To rewind a 35 mm film, the user turns a knob whose shaft drives the spool inside the cassette. Pulling the knob up frees the cassette. This part is that shaft.

Heights are from the cassette chamber's roof, upward:
- Spool: a crossbar that needs a 2.5 mm opening, in a hub that admits a key of at most 8 mm. The key must cover from -4 to -10 mm.
- Bearing: an 8 mm bore from 0 to 7.2 mm.
- Top cover: underside at 18 mm, top at 19.5 mm, with a 5.1 mm hole.
- Return spring: 6.5 mm inside and 7.4 mm outside, pressing between the shaft and the cover's underside; 16 mm long when the shaft is down.
- Knob: a hexagon socket 4 mm across flats, from 19.5 to 24.6 mm, held from above by an M2.5 screw.
- Lift: 11 mm, with a positive stop.
- Torque: up to 100 N mm by hand.
- 150 a year.

The shaft is turned from stainless steel 303, tapped, and then milled for its hexagon and slot.

Its lower end is 7.96 mm across, a running fit in the bearing. It reaches 10.5 mm below the roof, and a slot 2.5 mm wide and 7 mm deep straddles the crossbar. Lifted 11 mm, the end stands 0.5 mm above the roof, so the cassette comes out freely.

The step at 2 mm above the roof seats the spring, which surrounds a 6.3 mm stem. That stem ends 11 mm below the cover, and its shoulder stops the lift there. Above it the shaft is 5 mm across and passes through the cover.

The hexagon is 3.85 mm across flats, so the knob slips on with 0.15 mm of play and rests on the shoulder under it. An M2.5 thread 6 mm deep takes the screw.

CAD program (FreeCAD, mm):

```python
"""Fork. Z runs upward, and the cassette chamber's roof lies at z = 54.5."""

import math

import FreeCAD as App
import Part
from FreeCAD import Vector

TOP_Z = 74
WALL = 1.5

KNOB_Z, KNOB_LIFT, KNOB_HEX, KNOB_PLAY, FORK_SLOT = (76.5, 80.7), 11, 4, 0.15, 7
FORK_SEAT, FORK_STOP = 56.5, TOP_Z - WALL - KNOB_LIFT
FORK_BOTTOM, FORK_TOP = 44, KNOB_Z[1] - 1.7
CHAMFER = 0.5

hex_radius = (KNOB_HEX - KNOB_PLAY) / math.cos(math.pi / 6) / 2
corners = [
    Vector(
        hex_radius * math.cos(i * math.pi / 3),
        hex_radius * math.sin(i * math.pi / 3),
        TOP_Z,
    )
    for i in range(6)
]
hexagon = Part.Face(Part.makePolygon(corners + corners[:1])).extrude(
    Vector(0, 0, FORK_TOP - TOP_Z)
)

slot = Part.makeBox(10, 2.5, 2 * FORK_SLOT, Vector(-5, -1.25, FORK_BOTTOM - FORK_SLOT))

tip = Part.makeCone(7.96 / 2 - CHAMFER, 7.96 / 2, CHAMFER, Vector(0, 0, FORK_BOTTOM))
foot = Part.makeCylinder(
    7.96 / 2, FORK_SEAT - FORK_BOTTOM - CHAMFER, Vector(0, 0, FORK_BOTTOM + CHAMFER)
)
collar = Part.makeCylinder(6.3 / 2, FORK_STOP - FORK_SEAT, Vector(0, 0, FORK_SEAT))
stem = Part.makeCylinder(5 / 2, TOP_Z - FORK_STOP, Vector(0, 0, FORK_STOP))
hole = Part.makeCylinder(2.5 / 2, FORK_TOP - 73, Vector(0, 0, 73))

fork = tip.multiFuse([foot, collar, stem, hexagon]).cut(hole).cut(slot).removeSplitter()

result = fork
Part.show(result)
```
